An upright hand lever on the side of a cart turns a 20 mm shaft, which two of these lugs carry on the chassis's 5 mm side wall. The shaft's axis stands 30 mm out from the wall, and the lugs' middles are 60 mm apart in height; each takes a flanged bush, 23 mm outside and 11.5 mm long with a 1.5 mm flange. Someone may pull with 300 N on the grip, 306 mm above the upper lug's middle. The two bores have to line up once they are on the cart, and 300 lugs a year are needed.

The pull on the grip is multiplied by the short distance between the lugs: 300 x 366 / 60 puts 1,830 N on the upper one. Both are made alike, for that load.

Each is a flat plate of S235, 10 mm thick, laser-cut and welded edge-on to the wall. The thickness matches the bush, whose body is 10 mm long below its flange. The plate is 40 mm wide with a round end, which leaves 8.5 mm of steel round the 23 mm bore.

Pulled along the wall, the root sees 1,830 x 30 / (10 x 40² / 6) = 21 MPa, so the weld is lightly loaded. Welding would pull two finished bores out of line. They are therefore reamed together afterwards, in one pass, and the bushes are pressed in after painting. A bore laser-cut at 23 mm would leave the reamer nothing to cut, so it is cut at 22 mm, which leaves 0.5 mm a side. That is too much for a reamer alone, so a 22.7 mm core drill first goes through both lugs and brings the bores into line; the reamer takes the last 0.15 mm a side.

CAD program (build123d, mm):

```python
"""Mode lug. The shaft's axis is the z axis; the wall's outer face lies at y = -30."""

from build123d import *

HALF_W = 370  # from the cart's middle to the wall's outer face
MODE_AT = Vector(-360, 400)
MODE_BUSH = (20, 23, 11.5, 30, 1.5)
MODE_LUG_W = 40
MODE_LUG_T = 10
REAM_STOCK = 1  # left in the bore's diameter; both lugs are core-drilled and reamed together once they are welded on
CUT = Mode.SUBTRACT


def patch(x0, x1, y0, y1, mode=Mode.ADD, r=0):
    """A rectangle of the open sketch, by its edges."""
    with Locations(((x0 + x1) / 2, (y0 + y1) / 2)):
        if r:
            RectangleRounded(abs(x1 - x0), abs(y1 - y0), r, mode=mode)
        else:
            Rectangle(abs(x1 - x0), abs(y1 - y0), mode=mode)


def disc(d, *centres, mode=Mode.ADD):
    with Locations(*centres):
        Circle(d / 2, mode=mode)


def holes(d, *centres):
    disc(d, *centres, mode=CUT)


with BuildPart() as lug:
    with BuildSketch():
        patch(-MODE_LUG_W / 2, MODE_LUG_W / 2, HALF_W - MODE_AT.Y, 0)
        disc(MODE_LUG_W, (0, 0))
        holes(MODE_BUSH[1] - REAM_STOCK, (0, 0))
    extrude(amount=MODE_LUG_T)

result = lug.part
```
